The engine bay hangs on one side of the machine's steel spine, held at its front and rear end walls. Design the piece on the spine that each end wall is fixed to.

Datum: the spine's side face, 250 mm high, at mid height. The bay's end wall is 10 mm thick and has three 11 mm holes, 55 mm out from the datum face, at heights of −80, 0 and +80 mm. A packing of 0.5 to 4 mm, normally 2, goes between wall and lug. Fitters can reach the joint only from inside the bay.

Each lug takes 3.2 kN downward, 270 mm out from the spine: half of a 220 kg bay, tripled for bumps. Quantity: 120 a year.

Fitters work from inside the bay, so a loose nut on the far side is ruled out. The lug itself is tapped M10. That sets its thickness: with M10 × 25 bolts through 10 mm of wall and 2 mm of packing, 13 mm of thread remains, and 15 mm plate holds it all.

It is laser-cut S355, tapped in a jig. The root is a straight edge 220 mm long, nearly the full height of the spine, for a long weld. Bending there is only 3200 × 270 / (15 × 220² / 6) = 7 MPa, so strength doesn't decide the size.

The plate reaches 85 mm out, 30 mm past the bolts' line, and narrows slightly to 210 mm. The outer corners are rounded to 12 mm. The root corners stay square so that the weld runs to the ends.

The part in build123d (millimetres):

```python
"""Bay lug."""

import math
from build123d import *

BOOM_Z = 985
HOUSING_W = 300
BAY_LUG_T = 15
BAY_BOLT_Y = 205
BAY_BOLTS_Z = (905, 985, 1065)


def outline(*corners, r=0, mode=Mode.ADD):
    """A polygon in the open sketch. A corner's third number is its radius, or its chamfer if negative; r holds for the others."""
    spots, edges, ends = [Vector(*c[:2]) for c in corners], [], []
    for k, (corner, p) in enumerate(zip(corners, spots)):
        size = corner[2] if len(corner) > 2 else r
        a, b = (spots[k - 1] - p).normalized(), (spots[(k + 1) % len(spots)] - p).normalized()
        half = math.radians(a.get_angle(b)) / 2
        back = size / math.tan(half) if size > 0 else -size
        ends.append((p + a * back, p + b * back))
        if size > 0:
            edges.append(Edge.make_three_point_arc(p + a * back, p + (a + b).normalized() * (size / math.sin(half) - size), p + b * back))
        elif size < 0:
            edges.append(Edge.make_line(*ends[-1]))
    edges += [Edge.make_line(a[1], b[0]) for a, b in zip(ends, ends[1:] + ends[:1]) if (a[1] - b[0]).length > 1e-6]
    add(Face(Wire.combine(edges)[0]), mode=mode)


def holes(d, *spots):
    with Locations(*spots):
        Circle(d / 2, mode=Mode.SUBTRACT)


with BuildPart() as plate:
    with BuildSketch():
        outline((0, -110, 0), (85, -105), (85, 105), (0, 110, 0), r=12)
        holes(10, *[(BAY_BOLT_Y - HOUSING_W / 2, z - BOOM_Z) for z in BAY_BOLTS_Z])
    extrude(amount=BAY_LUG_T)

result = plate.part
```
